Water leaves a small thruster's propeller spinning, and this part must straighten it inside the nozzle and fill the dead water behind the hub. Measured forward from the nozzle's outlet, the bore is 68 mm at 0 and 68.5 mm at 6 mm, then widens through a blend of 9 mm radius and on an arc to 91 mm at 37 mm; the turning hub, 22 mm across at its back, ends at 38 mm, but its nut (11.5 mm over the corners) and the shaft's end reach back to 27 mm. The swirl carries up to 1.6 N m, the thruster pushes with up to 150 N and also runs astern, the part works in salt and fresh water with sand in it, it is put in from the front before the nozzle is fitted, and the yearly need is 600.

I mould a tail cone with six vanes in one piece, in ASA like other outdoor plastic that must be glued.

The cone is 24 mm across, a little more than the hub's back, and starts 4 mm behind it. It is hollow and open in front, so the nut and shaft end turn inside with about 4 mm to spare. It tapers to a point level with the outlet.

The vanes run from 22 to 2 mm before the outlet, and their tips follow the bore, where they are glued. As the bore narrows aft, the flow presses the star into its seat when the boat goes ahead. Astern only the glue holds it: even the whole 150 N on 6 x 20 x 1.5 = 180 mm² of tips is 0.8 MPa.

Each vane takes 1.6 / 6 = 0.27 N m, about 11 N at 24 mm radius. As a cantilever from its tip, which lies at 37.5 mm radius on average, it bends with 11 x 13.5 = 150 N mm. Its section, 20 mm along the axis and 1 to 2 mm thick, has a modulus of 6.3 mm³, so it sees about 24 MPa, about half of what ASA bears. The glue need not clamp the tips: the cone ties the vanes together, so even hinged tips would hold, with about 7 N of shear on each. The thin edge is aft, which gives a clean trailing edge and draft along the axis.

The model, in FreeCAD:

```python
"""Vane star. Six vanes round a tail cone; their tips lie in the nozzle. z = 0 is the front of the cone, 34 mm before the outlet, and z runs forward.
The stations among the constants count forward from a point 50 mm before the outlet."""

import math
import FreeCAD as App
import Part
from FreeCAD import Vector

DRAFT = math.tan(math.radians(3))
DUCT_R, DUCT_WALL, DUCT_FRONT, DUCT_KNEE, OUTLET, OUTLET_R = 49, 3, 28, -13, -50, 34
OUTLET_NECK, OUTLET_LIP, NECK_BLEND = 8, 4, 6  # the short straight mouth behind the duct's shoulder
VANES, VANE_SPAN, CONE_R, CONE_FRONT = 6, (-48, -28), 12, -16
AXIS = Vector(0, 0, 1)


def turned(points):
    """Revolves a profile of (radius, z) about Z."""
    corners = [Vector(r, 0, z) for r, z in points]
    profile = Part.Face(Part.makePolygon(corners + corners[:1]))
    return profile.revolve(Vector(0, 0, 0), AXIS, 360)


def arc(center, radius, start, end):
    """The shorter arc between two points of a circle."""
    middle = center + (start + end - center * 2).normalize() * radius
    return Part.Arc(start, middle, end).toShape()


def nozzle(wall):
    """The outside of the duct, or at its wall the inside, as a solid; z = 0 is its front."""
    knee, end = DUCT_KNEE - DUCT_FRONT, OUTLET - DUCT_FRONT
    r, mouth = DUCT_R - wall + knee * math.tan(math.radians(0.7)), OUTLET_R + OUTLET_LIP * (not wall)
    neck = Vector(mouth + OUTLET_NECK * DRAFT, 0, end + OUTLET_NECK + wall / 3)
    front, shoulder, lip = Vector(DUCT_R - wall, 0, 0), Vector(r, 0, knee), Vector(mouth, 0, end)

    # shoulder arc: leaves the side tangentially and runs to the neck
    side = (shoulder - front).normalize()
    inward = Vector(side.z, 0, -side.x)
    chord = neck - shoulder
    radius = chord.dot(chord) / (2 * inward.dot(chord))
    center = shoulder + inward * radius

    # neck blend: touches the shoulder arc and the straight mouth from outside
    blend = NECK_BLEND + wall
    up = (neck - lip).normalize()
    offset = lip + Vector(up.z, 0, -up.x) * blend
    q = offset - center
    t = -q.dot(up) - math.sqrt(q.dot(up) ** 2 - q.dot(q) + (radius + blend) ** 2)
    blend_center = offset + up * t
    blend_top = center + (blend_center - center).normalize() * radius
    blend_end = lip + up * t

    lines = Part.makePolygon([blend_end, lip, Vector(0, 0, end), Vector(0, 0, 0), front, shoulder])
    profile = Part.Wire(lines.Edges + [
        arc(center, radius, shoulder, blend_top),
        arc(blend_center, blend, blend_top, blend_end),
    ])
    return Part.Face(profile).revolve(Vector(0, 0, 0), AXIS, 360)


def tail_cone(wall):
    end = OUTLET - CONE_FRONT
    return turned([(0, 0), (CONE_R - wall - 0.3 + 0.3 * wall, 0), (CONE_R - wall, VANE_SPAN[1] - CONE_FRONT), (CONE_R - wall - 3, -21 + wall / 2), (3.5 - wall / 2, end + 2 + wall), (0, end + 1.2 * wall)])


aft, fore = (z - CONE_FRONT for z in VANE_SPAN)
duct_room = nozzle(DUCT_WALL)
duct_room.translate(Vector(0, 0, DUCT_FRONT - CONE_FRONT))
duct_room.rotate(Vector(0, 0, 0), AXIS, 180)  # keeps the seam off the vane's tip

section = [Vector(0, y, z) for y, z in ((-0.5, aft), (0.5, aft), (1, fore), (-1, fore))]
vane = Part.Face(Part.makePolygon(section + section[:1])).extrude(Vector(DUCT_R, 0, 0))
vane = vane.common(duct_room)

cone, room = tail_cone(0), tail_cone(2)
vanes = [vane.rotated(Vector(0, 0, 0), AXIS, i * 360 / VANES) for i in range(VANES)]
star = cone.multiFuse(vanes).cut(room).removeSplitter()

result = star
Part.show(result)
```
